Between a child's feet on a walking trainer runs a chain and belt drive. This cover closes its top and right side against fingers. Datum: the front shaft's axis on the machine's mid-plane; sizes are back, then up. Right is as seen from in front of the machine, so it is the child's left.
- Cover from -163 to 540 back, and from the supports' top at 90 down to a tray at -59.
- Two 17 mm shafts stick out to the right, at 0 and 218.8 back. The cover goes on and off with them in place. Cranks turn beyond them, from 47 mm off the mid-plane.
- M5 threads on the right, 41 mm off the mid-plane: (-21, -23), (239.8, -23), (230, 77), (-153, 34), (530, -35), (530, 55), (60, -44), (430, -44). On top, on the mid-plane: -131, 192 and 272 back.
- A separate left sheet, 42.5 mm off the mid-plane outside, tucks its lip under the top.
- Frame braces cross the lower front corner, ahead of -122. They slope down to both sides from about -29 near the mid-plane, and pass the cover's side at about -58.
- It carries no drive load. 150 a year.

Only 6 mm lies between the supports and the cranks, so the wall has to be thin sheet. I use 1.5 mm 5052, which folds without cracking, and that leaves 4.5 mm to the cranks. Four of the side screws lie in the cranks' sweep, so they must have button heads: these stand 2.75 mm high and leave 1.75 mm. A 5 mm cap head would be struck.

One bend makes the whole shape: a top 85 mm wide and a side 150.5 mm high, 703 mm long. The top reaches right across and covers the left sheet's lip, so no seam opens upward.

The shafts stay in place, so two 20 mm slots run up from the lower edge to round ends at the shafts' axes. The cover drops over them with 1.5 mm each side. The open slots below the shafts must be shut from behind by the tray.

The lower front corner is cut away ahead of -120 and below -34 to clear the braces. They don't fill this gap at the side, so the front plate must turn in along -34 and the tray must turn up at -119 to keep fingers out. Eleven 5.5 mm holes, eight in the side and three on top, meet the threads. All openings are laser-cut flat before folding, and powder coat finishes it.

The part in build123d (millimetres):

```python
"""Guard."""

from build123d import *

CLEAR = {3: 3.4, 4: 4.5, 5: 5.5, 6: 6.6, 8: 9}  # clearance holes, ISO 273
CHAIN_PITCH = 9.525
SPAN_LINKS = 23
CHAIN_SLACK = 0.3  # the shafts stand this much closer than the links
REAR_U = SPAN_LINKS * CHAIN_PITCH - CHAIN_SLACK
GUARD_IN_X, GUARD_IN_V, GUARD_T, GUARD_R, GUARD_U = 41, 90, 1.5, 2, (-163, 540)
GUARD_X, GUARD_V = GUARD_IN_X + GUARD_T, (-59, GUARD_IN_V + GUARD_T)
GUARD_SLOT, GUARD_STEP = 20, (-120, -34)
GUARD_LIP = 8.5  # the left side is a sheet of its own, tucked under the top
PAN_NUTS = [(u, -44) for u in (60, 430)]
END_SCREW = 10
NOSE_TOP_U = -131
NOSE_SIDE_V = 34
TAIL_SIDE_V = (-35, 55)
STANDOFFS = {-1: [(-21, -23), (36, -41), (REAR_U - 21, -23), (230, 77)], 1: [(-21, -23), (REAR_U + 21, -23), (230, 77)]}
HANGER_U = (192, 272, 449)
END_SCREWS = [(GUARD_U[0] + END_SCREW, NOSE_SIDE_V), *[(GUARD_U[1] - END_SCREW, v) for v in TAIL_SIDE_V]]
GUARD_SIDE_SCREWS = {-1: [*STANDOFFS[-1], *END_SCREWS], 1: [*STANDOFFS[1], *END_SCREWS, *PAN_NUTS]}
GUARD_TOP_SCREWS = [NOSE_TOP_U, *HANGER_U[:2]]
GUARD_HALVES = {1: (GUARD_V[1], 2 * GUARD_X), -1: (GUARD_IN_V, GUARD_LIP)}  # each side's top, and how far that reaches across
side = 1

top, reach = GUARD_HALVES[side]
with BuildPart() as guard:
    with BuildSketch(Plane.XZ.offset(-GUARD_U[1])):
        outer = (Align.MAX if side > 0 else Align.MIN, Align.MAX)
        for inset, mode in ((0, Mode.ADD), (GUARD_T, Mode.SUBTRACT)):
            with Locations((side * (GUARD_X - inset), top - inset)):
                RectangleRounded(200, 200, GUARD_R + GUARD_T - inset, align=outer, mode=mode)
        with Locations((side * GUARD_X, top)):
            Rectangle(reach, top - GUARD_V[0], align=outer, mode=Mode.INTERSECT)
    extrude(amount=GUARD_U[1] - GUARD_U[0])
    with BuildSketch(Plane.YZ):
        with Locations((0, GUARD_V[0]), (REAR_U, GUARD_V[0])):
            SlotCenterToCenter(-2 * GUARD_V[0], GUARD_SLOT, rotation=90)
        with Locations(GUARD_STEP):
            RectangleRounded(100, 100, 5, align=Align.MAX)
        with Locations(*GUARD_SIDE_SCREWS[side]):
            Circle(CLEAR[5] / 2)
    extrude(amount=GUARD_X + 1, both=True, mode=Mode.SUBTRACT)
    if side > 0:
        with Locations(*[(0, u, top) for u in GUARD_TOP_SCREWS]):
            Hole(CLEAR[5] / 2, 2 * GUARD_T)

result = guard.part
```
